Two of these carry the four wheels of a crane trolley inside a square rail. Datum is the middle plane of the trolley's frame.

The frame is a 12.7 mm steel plate with a 12.03 mm bore for each axle. On either side comes a 6.65 mm spacer, then a 6001 ball bearing with a 12 mm bore, from 13 to 21 mm out. Spacers and inner rings must be clamped tight against the frame, so that only the outer rings turn. The rail's side walls are 27 mm from the datum, and whatever holds the bearings must clear them by at least 1.5 mm.

Each axle carries 240 N; allow double for jolts. The rail keeps out most of the dust but not the damp. Eighty axles a year.

Clamping the whole stack from both ends suits a plain pin with a thread in each end: frame, spacers and inner rings then act as one piece.

The pin is turned from S235 and zinc plated, and measures 11.97 to 11.99 mm over the zinc. Turned to a plain 12 mm it would be too thick: 5 to 8 µm of zinc all round would bring it to 12.01 mm or more, while the bearings' bores are 11.992 to 12 mm, so the rings would jam on the pin. It is 40 mm long, while the bearings' outer faces are 42 mm apart. At these sizes each end lies 1 mm inside its bearing, and the washer presses on the ring instead of the pin. Less is too little to rely on. Each bearing ring may be 0.12 mm narrow, the rolled plate 0.5 mm thin and each spacer 0.2 mm short, which leaves a stack of 42 − 0.24 − 0.5 − 0.4 = 40.86 mm: a pin of 41 mm would then stand 0.14 mm too long, and the rings would be loose. Ours, cut to 40 ± 0.3 mm, is still at least 0.56 mm shorter than that stack. The washer, 15 mm across and 1.2 mm thick, has to bridge the gap, so the screws are tightened to 1 N m only, which still clamps with about 1000 N.

The M5 threads are 11 mm deep, enough for a 10 mm screw. With a thin washer and a low button head the assembly ends 25 mm out, 2 mm from the wall.

Strength is no concern. A jolt puts 240 N on each end, 10.65 mm out from the frame, and 240 × 10.65 / 170 = 15 MPa. Small chamfers lead the bearings on.

The part in build123d (millimetres):

```python
"""Wheel axle, along z from one end; the middle plane of the trolley's frame lies at z = 20."""

import math
from build123d import *

INCH = 25.4
UP = (0, 0, 1)
DOWN = (0, 0, -1)
SLAB = 12.7
PITCH = {3: 0.5, 4: 0.7, 5: 0.8, 6: 1, 8: 1.25, 10: 1.5, 12: 1.75, 16: 2}
CLEAR = {3: 3.4, 4: 4.5, 5: 5.5, 6: 6.6, 8: 9, 10: 11, 12: 13.5}
TAPER_BORE = 60
TAPER_D = 95
TAPER_W = 23
CONE_SEAT, CUP_SEAT = TAPER_BORE - 0.02, TAPER_D - 0.02
SEAL_BORE, SEAL_W = 70, 10
HOUSING_D, HOUSING_BORE, HOUSING_L, HOUSING_Z = 4.25 * INCH, 3.5 * INCH, 150, 116
DUST_RING_H = 8
SPINDLE_Z = HOUSING_Z - 15
SPINDLE_BORE = 1.75 * INCH
POST_Z = 281
MAST_TOP = 2170
POST_RING_H = 25
RAIL = 2.5 * INCH
RAIL_WALL = 4.76
RAIL_SLOT = 18
HUB_TOP = 2252
BUSH_D = 126.7
BUSH_BORE = 114.8
TOP_BUSH_SEAT = 30
TOP_BUSH_Z = MAST_TOP - TOP_BUSH_SEAT
SHEAVE_D = 72
SHEAVE_W = 14
BALL_BORE = 12
BALL_D = 28
BALL_W = 8
SPACER_L = 11.6
TRACK_WHEEL_D = 52.5
TRACK_BEARING_Y = 13
SLIT_GUIDE_L = 18
AXLE_THREAD = 11
AXLE_D, AXLE_L = BALL_BORE - 0.02, 2 * (TRACK_BEARING_Y + BALL_W) - 2  # 11.97 to 11.99 over the zinc; shorter than the thinnest stack
DRAG_BARREL_D, DRAG_BARREL_L, DRAG_BORE, DRAG_SEAT = 16, 46, 10, 8
DRAG_SPRING = dict(wire=1, outer=9, active_coils=10, free_length=37, fitted_length=24.5)
RAIL_INSIDE = RAIL - 2 * RAIL_WALL
DRAG_PLUNGER_L = round(RAIL_INSIDE - DRAG_SEAT - DRAG_SPRING["fitted_length"], 2)
STAND_TOP = 608
GRIP_D = 25
GRIP_L = 77
GRIP_SEAT = (24, 27)
TILE_T = 10
CUP_Z = STAND_TOP + TILE_T
CUP_H = 18
ARM = 2.375 * INCH
ARM_WALL = 2.5
ARM_Z0 = 656
ARM_TOP = ARM_Z0 + ARM
FRICTION_T = 1
STEM_D = 20
STEM_FOOT, STEM_SHOULDER = ARM_Z0 - 0.6 - CUP_Z - CUP_H, ARM_TOP - ARM_WALL - CUP_Z - CUP_H
HUB_GAP = ARM + 2 * FRICTION_T
MANIFOLD_D = 2.75 * INCH
MANIFOLD_NECK = 36
MANIFOLD_TOP = 766
ROD_BUSH_L = 36
BOSS_L = 36
TURNED = {
    "housing": ([(HOUSING_D, 0), (HOUSING_D, HOUSING_L)],
                [(TAPER_D + 2, 0), (CUP_SEAT, 1), (CUP_SEAT, TAPER_W), (HOUSING_BORE, TAPER_W), (HOUSING_BORE, HOUSING_L - TAPER_W - SEAL_W),
                 (CUP_SEAT, HOUSING_L - TAPER_W - SEAL_W), (CUP_SEAT, HOUSING_L - 1), (TAPER_D + 2, HOUSING_L)]),
    "spindle": ([(52, 0), (55, 1.5), (55, 19), (58, 19), (CONE_SEAT, 20), (CONE_SEAT, 38), (59, 39), (59, 130), (CONE_SEAT, 132), (CONE_SEAT, 155), (SEAL_BORE - 2, 155),
                 (SEAL_BORE, 157), (SEAL_BORE, 174), (88, 174), (88, POST_Z - SPINDLE_Z), (80.4, POST_Z - SPINDLE_Z), (80.4, 213), (76.4, 215)],
                [(SPINDLE_BORE + 4, 0), (SPINDLE_BORE, 2), (SPINDLE_BORE, 215)]),
    "dust ring": ([(105, 0), (105, DUST_RING_H - 1), (103, DUST_RING_H)], [(SEAL_BORE - 0.08, 0), (SEAL_BORE - 0.08, DUST_RING_H - 0.5), (SEAL_BORE + 0.9, DUST_RING_H)]),
    "post ring": ([(106, 0), (107.8, 0.9), (107.8, POST_RING_H - 3), (104, POST_RING_H)], [(90.6, 0), (89.2, 0.7), (89.2, POST_RING_H - 0.7), (90.6, POST_RING_H)]),
    "top bush": ([(BUSH_D, 0), (BUSH_D, HUB_TOP - TOP_BUSH_Z - 1), (BUSH_D - 2, HUB_TOP - TOP_BUSH_Z)],
                 [(BUSH_BORE + 2, 0), (BUSH_BORE, 1), (BUSH_BORE, TOP_BUSH_SEAT), (104, TOP_BUSH_SEAT), (104, HUB_TOP - TOP_BUSH_Z)]),
    "neck bush": ([(132, 0), (133, 0.5), (133, 10), (BUSH_D, 10), (BUSH_D, 35), (BUSH_D - 2, 36)], [(BUSH_BORE + 3, 0), (BUSH_BORE, 1.5), (BUSH_BORE, 35), (BUSH_BORE + 2, 36)]),
    "sheave": ([(SHEAVE_D - 1, 0), (SHEAVE_D, 0.5), (SHEAVE_D, SHEAVE_W - 0.5), (SHEAVE_D - 1, SHEAVE_W)],
               [(24, 0), (24, 3), (BALL_D - 0.05, 3), (BALL_D - 0.05, SHEAVE_W - 0.5), (BALL_D + 1, SHEAVE_W)]),
    "track wheel": ([(TRACK_WHEEL_D - 2, 0), (TRACK_WHEEL_D, 1), (TRACK_WHEEL_D, SHEAVE_W - 1), (TRACK_WHEEL_D - 2, SHEAVE_W)],
                    [(24, 0), (24, 3), (BALL_D - 0.05, 3), (BALL_D - 0.05, SHEAVE_W - 0.5), (BALL_D + 1, SHEAVE_W)]),
    "sheave spacer": ([(15.5, 0), (15.5, SPACER_L), (BALL_BORE, SPACER_L), (BALL_BORE, SPACER_L + 3.3), (BALL_BORE - 0.8, SPACER_L + 3.7)], [(8.5, 0), (8.5, SPACER_L + 3.7)]),
    "slit guide": ([(RAIL_SLOT - 2, 0), (RAIL_SLOT - 1, 0.5), (RAIL_SLOT - 1, SLIT_GUIDE_L)], [(CLEAR[5], 0), (CLEAR[5], SLIT_GUIDE_L)]),
    "drag barrel": ([(DRAG_BARREL_D - 2, 0), (DRAG_BARREL_D - 0.2, 0.9), (DRAG_BARREL_D - 0.2, DRAG_BARREL_L - 0.5), (DRAG_BARREL_D - 1.2, DRAG_BARREL_L)], []),
    "drag plunger": ([(DRAG_BORE - 1.2, 0), (DRAG_BORE - 0.2, 0.5), (DRAG_BORE - 0.2, DRAG_PLUNGER_L - 0.5), (DRAG_BORE - 1.2, DRAG_PLUNGER_L)], []),
    "wheel spacer": ([(15.5, 0), (15.5, TRACK_BEARING_Y - SLAB / 2)], [(12.3, 0), (12.3, TRACK_BEARING_Y - SLAB / 2)]),
    "wheel axle": ([(AXLE_D - 1, 0), (AXLE_D, 0.5), (AXLE_D, AXLE_L - 0.5), (AXLE_D - 1, AXLE_L)], []),
    "handwheel boss": ([(28, 0), (28, BOSS_L - 1), (26, BOSS_L)], [(10.8, 0), (9.7, 0.55), (9.7, BOSS_L)]),
    "rod bush": ([(17.5, 0), (18.5, 0.5), (18.5, ROD_BUSH_L)], [(10.8, 0), (9.7, 0.55), (9.7, 14), (8.5, 14.4), (8.5, ROD_BUSH_L - 18), (10, ROD_BUSH_L - 18), (10, ROD_BUSH_L)]),
    "manifold": ([(MANIFOLD_D - 2.5, 0), (MANIFOLD_D - 0.5, 1), (MANIFOLD_D - 0.5, HUB_GAP - 2), (MANIFOLD_D - 4.5, HUB_GAP), (MANIFOLD_NECK, HUB_GAP),
                  (MANIFOLD_NECK, MANIFOLD_TOP - ARM_Z0), (MANIFOLD_NECK - 2, MANIFOLD_TOP - ARM_Z0 + 1)], []),
    "cup stem": ([(30, 0), (31, 0.5), (31, STEM_FOOT), (STEM_D, STEM_FOOT), (STEM_D, STEM_SHOULDER), (10, STEM_SHOULDER), (10, 107), (8, 108)], []),
    "post grip": ([(23, 0), (GRIP_SEAT[0] + 0.08, 1.5), (GRIP_SEAT[0] + 0.08, 25), (GRIP_D, 25), (GRIP_D, 24 + GRIP_L), (GRIP_D - 2, 25 + GRIP_L)], []),
}


def outline(*corners):
    """A polygon through (x, y) or (x, y, radius)."""
    with BuildSketch() as shape:
        with BuildLine():
            Polyline(*[c[:2] for c in corners], close=True)
        make_face()
        for x, y, radius in (c for c in corners if len(c) > 2):
            fillet(shape.vertices().sort_by_distance((x, y, 0))[0], radius)
    face = shape.face()
    return Sketch([face if face.normal_at().Z > 0 else -face])


def half_section(outside, inside=()):
    """The half section of a round piece, from (diameter, z) lists, for a revolve about z."""
    inside = inside or [(0, outside[0][1]), (0, outside[-1][1])]
    return Plane.XZ * outline(*[(d / 2, z) for d, z in [*outside, *inside[::-1]]])


def rod(d, start, way, length, mode=Mode.ADD):
    with Locations(Location(Plane(start, z_dir=way))):
        Cylinder(d / 2, length, align=(Align.CENTER, Align.CENTER, Align.MIN), mode=mode)


def hole(d, start, way, depth):
    rod(d, start, way, depth, Mode.SUBTRACT)


def drilled(d, start, way, depth):
    """A blind hole that ends in the drill's point."""
    point = d / 2 / math.tan(math.radians(59))
    plane = Plane(start, z_dir=way)
    revolve(plane.location * half_section([(d, 0), (d, depth)], [(0, 0), (0, depth + point)]), Axis(start, way), mode=Mode.SUBTRACT)


def tapped(d, start, way, depth, pitch=None):
    """A blind thread at its major diameter, over a core hole three pitches deeper."""
    pitch = pitch or PITCH[d]
    drilled(round(d - pitch, 1), start, way, depth + 3 * pitch)
    hole(d, start, way, depth)


length = TURNED["wheel axle"][0][-1][1]
with BuildPart() as axle:
    revolve(half_section(*TURNED["wheel axle"]), Axis.Z)
    tapped(5, (0, 0, 0), UP, AXLE_THREAD)
    tapped(5, (0, 0, length), DOWN, AXLE_THREAD)

result = axle.part
```
